Please design the lid for the back of a motor housing. Take the housing's rear face as datum.

The housing is an 86 mm square with 14 mm recessed corners. It tapers slightly, to about 85 mm at this end. Inside it stand four bosses, 6.5 mm across, tapped M3 on a 52 mm square.

Under the lid sits an encoder in a plastic cap, 60 mm across, whose flat top is 0.5 mm below the datum. A sponge ring lies on the cap, 55 mm outside, 47 inside and 2 thick; the lid must squeeze it by about 30% to keep the cap seated.

The motor travels by courier and may land on this end. Nothing may stand proud of the outer face, and workshop dust should stay out. It lives at up to 85 °C, and 20,000 are needed each year.

The lid takes the blow if the parcel lands on its end, so it is metal: A380, die-cast because the outline, lip and recess then come in one shot at 20,000 a year. It is painted like a housing part.

The plate is 3 mm thick, follows the housing's recessed corners and has a 2 mm edge radius. Four countersunk holes let M3 heads sit flush.

The sponge sets the inside. Squeezed by 30% it is 1.4 mm high, and the cap leaves only 0.5 mm, so the underside has a recess 0.9 mm deep. That leaves 2.1 mm of metal.

A lip, 66.4 mm across and 1.5 high, drops between the four bosses with about 0.3 mm to each. It centres the lid before the screws go in. It does not stop dust, as it stands over 5 mm inside the housing's walls; that is left to the plate's flat seat on their rim, 3 to 4 mm wide.

CAD program (CadQuery, mm):

```python
"""Rear cover."""

from math import radians, tan
import cadquery as cq

FRAME = 86
NOTCH, EDGE_R, NOTCH_R = 14, 3, 5
REAR_L = 35.5
COVER_T = 3
STOCK = 0.5
REAR_DRAFT = 0.8
LEAD_IN = 0.3
COVER_SCREW_SQUARE = 52
COVER_EDGE_R, COVER_LIP_D, COVER_LIP_T, COVER_LIP_H, COVER_RECESS = 2, 66.4, 1.8, 1.5, 0.9
COVER_SCREW, COVER_HOLE_D = (3, 8, 6.72, 1.86), 3.4  # ISO 10642


def body_profile(inset=0):
    """The square frame with notched corners, each corner rounded by its own radius."""
    half, arm = FRAME / 2 - inset, FRAME / 2 - NOTCH - inset
    points = [
        (half, arm), (arm, arm), (arm, half),
        (-arm, half), (-arm, arm), (-half, arm),
        (-half, -arm), (-arm, -arm), (-arm, -half),
        (arm, -half), (arm, -arm), (half, -arm),
    ]
    notches = cq.selectors.BoxSelector((-arm - 1, -arm - 1, -1), (arm + 1, arm + 1, 1))
    return (
        cq.Sketch()
        .polygon(points + points[:1])
        .vertices(">X or <X or >Y or <Y")
        .fillet(max(EDGE_R - inset, 2.5))
        .reset()
        .vertices(notches)
        .fillet(NOTCH_R + inset)
        .reset()
    )


def revolved(points):
    """A solid of revolution about Z through corners (r, z)."""
    return cq.Workplane("XZ").polyline(points).close().revolve(360, (0, 0), (0, 1))


def cover_recess():
    """The room for the dust cap's pad"""
    r = COVER_LIP_D / 2 - COVER_LIP_T
    recess = revolved([(0, 0), (r, 0), (r - COVER_RECESS, COVER_RECESS), (0, COVER_RECESS)])
    return recess.faces(">Z").edges().fillet(0.8)


def cover_lip():
    r = COVER_LIP_D / 2
    lip = revolved([
        (r - COVER_LIP_T, 0),
        (r, 0),
        (r - LEAD_IN, -COVER_LIP_H),
        (r - COVER_LIP_T + LEAD_IN, -COVER_LIP_H),
    ])
    return lip.faces("<Z").edges().fillet(0.4)


def rear_cover_casting():
    plate = (
        cq.Workplane("XY")
        .placeSketch(body_profile((REAR_L + STOCK) * tan(radians(REAR_DRAFT))))
        .extrude(COVER_T, taper=3)
        .faces(">Z")
        .edges()
        .fillet(COVER_EDGE_R)
    )
    # A lip centres it between the four bosses
    return plate.union(cover_lip()).cut(cover_recess())


result = (
    rear_cover_casting()
    .faces(">Z")
    .workplane(origin=(0, 0, COVER_T))
    .rarray(COVER_SCREW_SQUARE, COVER_SCREW_SQUARE, 2, 2)
    .cskHole(COVER_HOLE_D, COVER_SCREW[2], 90)
)
```
